A linear axis 1296 mm long needs a roof against dust and dropped screws, while its saddle reaches out at both sides.

Datum: middle of the axis, at the bed; x along it toward the motor, y across. Sizes in mm.
- Supports at both ends, 12 thick, carry the roof 63.48 above the bed, out to y ±92.48, and leave y ±41 open. M4 threads at x ±642, y ±78.
- The saddle's middle is 57 high. Its deck, 30 to 44 high, passes out on both sides, and posts rise from y ±96. It travels from x -523 to 423.
- Another moving part passes over the roof, 68 above the bed.
- The motor, x 547 to 635, y -30 to 39, must draw back 30 and lift out with the roof in place.
- An M4 earth wire arrives from below at (597, 72).
- 60 a year.

There are only 4.5 mm between the supports and the part that passes above, so the roof must be thin and still span 1.27 m without sagging onto the saddle. Folded edges supply the stiffness. I take 1.52 mm DC01, laser cut and bent, with its top 65 mm above the bed. That leaves 3 mm overhead.

Between the supports the lips are 16 mm deep and turned in by 8 mm. They end 5 mm above the saddle's deck. I estimate the sag at under 1 mm, to be checked on the first piece. Over the supports the lips are plain and 12 mm deep, and the turned-in edges stop 4 mm short. At 188 mm wide the roof would clear the saddle's posts by 2 mm. But its lips would then be 184.96 mm apart inside, exactly what the supports measure across, so a fold that comes out a little tight wouldn't go over them. I make the roof 189 mm wide: that gives 0.5 mm of play a side, and leaves 1.5 mm to the posts.

A window 116 mm wide over the motor runs out at the end, so the motor can slide back and up. It starts at x 510, 87 mm beyond the saddle's travel. It is the only window: no need calls for another, and one nearer the saddle would let dust and dropped screws in beside its travel. The earth stud is pressed into a 4 mm hole.

CAD program (FreeCAD, mm):

```python
"""X cover. Between the end plates its lips are turned in, so that it spans the unit 5 clear of the saddle. The origin lies on its top face, 65 above the bed."""

import FreeCAD as App
import Part
from FreeCAD import Vector

THIN = 1.52
BEND = 1.6  # inside radius on the brake
CLEAR = {4: 4.5}
STUD = 4
COVER_EARTH = (597, 72)
X_UNIT = (1296, 188, 65)
END_T = 12
COVER_LIP = 16
COVER_RETURN = 8
COVER_PLAY = 0.5  # a side, so that the folded lips go over the end plates
COVER_FIX = 78
X_WINDOW = (590, 4, 160, 116)  # it runs out at the end: the motor draws back between the end plates, and lifts out through it
UP = Vector(0, 0, 1)
DOWN = Vector(0, 0, -1)
RIGHT = Vector(1, 0, 0)
BOTH = (-1, 1)


def rounded_box(size, corner, way, r):
    """A box with a radius on its four edges along the way."""
    box = Part.makeBox(*size, corner)
    edges = [e for e in box.Edges if abs(e.tangentAt(e.FirstParameter).dot(way)) > 0.99]
    return box.makeFillet(r, edges)


def drill(d, points, depth):
    return [Part.makeCylinder(d / 2, depth, Vector(x, y, 0), DOWN) for x, y in points]


END_X = X_UNIT[0] / 2 - END_T / 2
FLANGE_LENGTH = X_UNIT[0] - 2 * END_T - 8

length = X_UNIT[0]
half = X_UNIT[1] / 2 + COVER_PLAY

# The folded sheet, open between the returns
outside = rounded_box((length, 2 * half, COVER_LIP), Vector(-length / 2, -half, -COVER_LIP), RIGHT, BEND + THIN)
inside = rounded_box(
    (length, 2 * (half - THIN), COVER_LIP - 2 * THIN),
    Vector(-length / 2, THIN - half, THIN - COVER_LIP),
    RIGHT,
    BEND,
)
cover = outside.cut(inside)
gap = half - COVER_RETURN
cover = cover.cut(Part.makeBox(length + 2, 2 * gap, 2 * THIN + 1, Vector(-length / 2 - 1, -gap, -COVER_LIP - 1)))

# At the end plates the lips are straight, and 4 shorter
end = (length - FLANGE_LENGTH) / 2
for x in (-length / 2 - 1, FLANGE_LENGTH / 2):
    cover = cover.cut(Part.makeBox(end + 1, 2 * half + 2, 5, Vector(x, -half - 1, -COVER_LIP - 1)))

holes = drill(CLEAR[4], [(i * END_X, j * COVER_FIX) for i in BOTH for j in BOTH], THIN)
holes += drill(STUD, [COVER_EARTH], THIN)
x, y, w, h = X_WINDOW
window = rounded_box((w, h, THIN), Vector(x - w / 2, y - h / 2, -THIN), UP, 4)
for tool in holes + [window]:
    cover = cover.cut(tool)

result = cover.removeSplitter()
Part.show(result)
```
